Design the member that carries one edge of the equipment shelf and steadies the rover's camera frame. Four a year, left and right alike.

All positions run rearward from its front end:
- 0: rear face of a cross beam, with a 9 mm hole at the member's mid-height.
- 325: top of a 30 mm square post, with an M8 thread, 30 mm below the shelf.
- 632.5: front face of another 30 mm post, with a 9 mm hole at mid-height.
- Shelf screws, M6, from above at 27.5, 177.5, 447.5 and 592.5.
- A bracket on the outboard side, with two keys 8.1 mm high, 2 deep and at least 30 long, covering 0 to 30 and 130 to 160, and M6 screws at 90 and 114, all at mid-height.

If the camera frame runs into something with the drives at rated torque, the bracket twists the member in the vertical plane with 335 N m. Dust and splashes reach it.

The post and shelf leave 30 mm of height, and screws arrive from above and from the side. A 30 x 30 mm slot profile in 6063-T6 fits that space. Its top slot takes the shelf's nuts, and the 8.2 mm side slot takes the bracket's keys and nuts without any milling.

The bracket's 335 N m becomes 2.6 kN on each key, 130 mm apart. On a contact of 30 x 2 mm that is 43 MPa. Held at the front end and the post, the rail bends with up to 186 N m; if its upper and lower lips worked alone, they would see about 140 MPa. That is high for this alloy, but it belongs to a collision, not to daily work.

The rail is sawn to 632.5 mm. Both ends are tapped M8, 30 mm deep, and one 9 mm hole passes down through it at 325 for the post's screw.

The model, in build123d:

```python
"""Shelf rail. Its front end is z = 0, z runs rearward and x points up to the shelf."""

import math
from build123d import *

ADD = Mode.ADD
CUT = Mode.SUBTRACT
X, Y, Z = Vector(1, 0, 0), Vector(0, 1, 0), Vector(0, 0, 1)
SIDES = (1, -1)


def sin(degrees):
    return math.sin(math.radians(degrees))


def cos(degrees):
    return math.cos(math.radians(degrees))


def tan(degrees):
    return math.tan(math.radians(degrees))


TAP_DRILL = {3: 2.5, 4: 3.3, 5: 4.2, 6: 5, 8: 6.8, 10: 8.5}
CLEAR = {3: 3.4, 4: 4.5, 5: 5.5, 6: 6.6, 8: 9, 10: 10.5, 12: 12.5}
SHEET = 3.04
P, SMALL = 45, 30
SLOT_MOUTH, CORE_TAP = 8.2, 30
CROSS_HOLE, TIE_BORE = CLEAR[8], 14  # a tie screw's head goes down to the floor of the slot, and bears on the core
DOUBLE = (P, 2, 3, 10, 11.5, 5.5, 7, 3)
SINGLE = (P, 1, 3, 10, 11.5, 5.5, 7, 3)
LIGHT = (SMALL, 1, 2.2, 8, 10, 3.8, 5.8, 2)
TIE_DEPTH = P / 2 - SINGLE[6]
VOID = (11.7, 20.8)  # the corner voids of the 45 profiles, from and to
TRACK = 825
SIDE_X = TRACK / 2
INNER_X, OUTER_X = SIDE_X - P / 2, SIDE_X + P / 2
LOW_Z, TOP_Z = 370, 925  # middles of the bottom and top rails
FLOOR_Z, ROOF_Z = LOW_Z + P, TOP_Z - P
DECK_Z = FLOOR_Z + SHEET
LOW_END, TOP_REAR, TOP_NOSE, NOSE_MITRE = 345, 515, -502, 60
DECK_BEAM_Y = LOW_END - P / 2
STRUT_ANGLE = 60
SPINE_X, BATTERY_FRONT = 127.5, -695  # battery rails, tank rails, rear posts and braces
REAR_FACE = TOP_REAR + P
POST_X, SHELF_RAIL_Z = 336, 730
SHELF_Z = SHELF_RAIL_Z + SMALL / 2
UPRIGHT_Y, UPRIGHT_Z = -670, (645, 1275)
CROSS_RAIL_Y, CROSS_RAIL_Z = UPRIGHT_Y - P, (907, 1230)
HEAD_RAIL_Z = UPRIGHT_Z[1] - P / 2
SENSOR_Y, SENSOR_LENGTH, SENSOR_TILT = -853, 1190, 45
SHELF_FRONT = UPRIGHT_Y + P / 2
BOOM_FRONT, BOOM_HALF, HINGE_X = 1137, 1080, 620
BRACE_ANGLE = 35
WING_LENGTH = BOOM_HALF - HINGE_X
RISER_TOP = 563
BEAM = 2 * INNER_X
PLUS, MINUS, BOTH, PLAIN = (1,), (-1,), SIDES, ()
POST_TIES = [INNER_X + s * POST_X for s in SIDES]
RAILS = {
    "Top rail": (DOUBLE, TOP_REAR - TOP_NOSE, (NOSE_MITRE, 0), [(-TOP_NOSE, BOTH)], [], ()),
    "Bottom rail": (DOUBLE, 2 * LOW_END, (0, 0), [(LOW_END + k * DECK_BEAM_Y, PLUS) for k in (-1, 0, 1)], [], ()),
    "Strut": (DOUBLE, (ROOF_Z - FLOOR_Z) / sin(STRUT_ANGLE), (90 - STRUT_ANGLE,) * 2, [], [], ()),
    "Post beam": (DOUBLE, BEAM, (0, 0), [], [(z, MINUS) for z in POST_TIES], (0, 1)),
    "Deck beam": (DOUBLE, BEAM, (0, 0), [(INNER_X + s * SPINE_X, MINUS) for s in SIDES], [(z, MINUS) for z in POST_TIES], (0, 1)),
    "Rear beam": (DOUBLE, BEAM, (0, 0), [], [], ()),
    "Battery rail": (DOUBLE, -LOW_END - BATTERY_FRONT, (0, 0), [(P / 2, PLUS)], [], (1,)),
    "Battery tie": (DOUBLE, 2 * SPINE_X - P, (0, 0), [], [], (0, 1)),
    "Tank rail": (DOUBLE, TOP_REAR - LOW_END, (0, 0), [], [], (0, 1)),
    "Boom": (DOUBLE, 2 * HINGE_X, (0, 0), [], [], ()),
    "Boom wing": (DOUBLE, WING_LENGTH, (0, 0), [], [], ()),
    "Rear post": (SINGLE, TOP_Z - LOW_Z + 2 * P, (0, 0), [(z - LOW_Z + P + s * P / 2, PLUS) for z in (LOW_Z, TOP_Z) for s in SIDES], [], ()),
    "Brace": (SINGLE, (BOOM_FRONT - REAR_FACE) / cos(BRACE_ANGLE), (BRACE_ANGLE,) * 2, [], [], ()),
    "Boom support": (SINGLE, BOOM_FRONT - TOP_REAR, (0, 0), [], [], ()),
    "Upright": (SINGLE, UPRIGHT_Z[1] - UPRIGHT_Z[0], (0, 0), [(CROSS_RAIL_Z[1] - UPRIGHT_Z[0], PLUS)], [(z - UPRIGHT_Z[0], BOTH) for z in (SHELF_RAIL_Z, HEAD_RAIL_Z)], ()),
    "Shelf beam": (SINGLE, BEAM, (0, 0), [(z, PLUS) for z in POST_TIES], [], (0, 1)),
    "Head rail": (SINGLE, BEAM, (0, 0), [], [], (0, 1)),
    "Cross rail": (SINGLE, 2 * OUTER_X, (0, 0), [(OUTER_X + s * SIDE_X, PLUS) for s in SIDES], [], ()),
    "Sensor arm": (SINGLE, CROSS_RAIL_Y - P / 2 - SENSOR_Y, (0, SENSOR_TILT), [], [], (0,)),
    "Sensor rail": (SINGLE, SENSOR_LENGTH, (0, 0), [], [], ()),
    "Shelf rail": (LIGHT, -SMALL / 2 - SHELF_FRONT, (0, 0), [], [(-DECK_BEAM_Y - SHELF_FRONT, PLAIN)], (0, 1)),
    "Middle post": (LIGHT, ROOF_Z - DECK_Z, (0, 0), [(SHELF_RAIL_Z - DECK_Z, PLAIN)], [], (0, 1)),
    "Front post": (LIGHT, SHELF_Z - SMALL - DECK_Z, (0, 0), [], [], (0, 1)),
    "Cable post": (LIGHT, RISER_TOP + 22 - FLOOR_Z, (0, 0), [], [], (0,)),  # holds the rear motors' cables as the front posts do
}


def outline(points, plane=Plane.XY):
    """A sketch through corners (u, v) or (u, v, radius)."""
    if sum(a[0] * b[1] - a[1] * b[0] for a, b in zip(points, points[1:] + points[:1])) < 0:
        points = points[::-1]
    with BuildSketch(plane) as sketch:
        Polygon(*[p[:2] for p in points], align=None)
        for u, v, radius in (p for p in points if len(p) == 3):
            fillet(sketch.vertices().sort_by_distance((u, v, 0))[0], radius)
    return sketch.sketch


def rods(d, starts, way, length, mode=ADD):
    with Locations(*[Plane(start, z_dir=way) for start in starts]):
        Cylinder(d / 2, length, align=(Align.CENTER, Align.CENTER, Align.MIN), mode=mode)


def level(points, z):
    return [(x, y, z) for x, y in points]


def profile_section(cell, cells, lip, cavity, shoulder, floor_half, floor, radius):
    """The corners of a slot profile, those of its voids, and the middles of its cores."""
    half, mouth = cell / 2, SLOT_MOUTH / 2
    cores = [((k - (cells - 1) / 2) * cell, 0) for k in range(cells)]
    side = [(mouth, half), (mouth, half - lip), (cavity, half - lip), (cavity, shoulder), (floor_half, floor)]
    slot = side + [(-u, v) for u, v in reversed(side)]
    end = cores[-1][0]
    upper = [(end + v, -u) for u, v in slot] + [(end + half, half, radius)] + [(x + u, v) for x, _ in reversed(cores) for u, v in slot] + [(-end - half, half, radius)]
    corners = upper + [(-p[0], -p[1], *p[2:]) for p in upper]
    near, far = VOID
    void = [(near, near), (far, near), (far, far - 1.5), (far - 1.5, far), (near, far)]
    voids = [[(a * (end + u), b * v) for u, v in void] for a in SIDES for b in SIDES] if cell == P else []
    if cells == 2:
        wall = [(end - near, -far), (end - near, -cavity), (end - floor, -floor_half), (end - floor, floor_half), (end - near, cavity), (end - near, far)]
        voids.append(wall + [(-u, -v) for u, v in wall])
    return corners, voids, cores


name = "Shelf rail"

section, length, mitres, across, down, ends = RAILS[name]
corners, voids, cores = profile_section(*section)
with BuildPart() as part:
    with BuildSketch(Plane.XY.offset(-2 * P)):
        add(outline(corners))
        for void in voids:
            add(outline(void), mode=CUT)
        with Locations(*cores):
            Circle(TAP_DRILL[8] / 2, mode=CUT)
    extrude(amount=length + 4 * P)
    for z, mitre, keep in zip((0, length), mitres, (Keep.TOP, Keep.BOTTOM)):
        split(bisect_by=Plane((0, 0, z), z_dir=(-tan(mitre), 0, 1)), keep=keep)
    for z, faces in across:
        rods(CROSS_HOLE, [(x, -P, z) for x, _ in cores], Y, 2 * P, CUT)
        for s in faces:
            rods(TIE_BORE, [(x, s * P / 2, z) for x, _ in cores], -s * Y, TIE_DEPTH, CUT)
    for z, faces in down:
        rods(CROSS_HOLE, [(-2 * P, 0, z)], X, 4 * P, CUT)
        for s in faces:
            rods(TIE_BORE, [(s * len(cores) * P / 2, 0, z)], -s * X, TIE_DEPTH, CUT)
    for end in ends:
        rods(8, level(cores, end * length), -Z if end else Z, CORE_TAP, CUT)

result = part.part
```
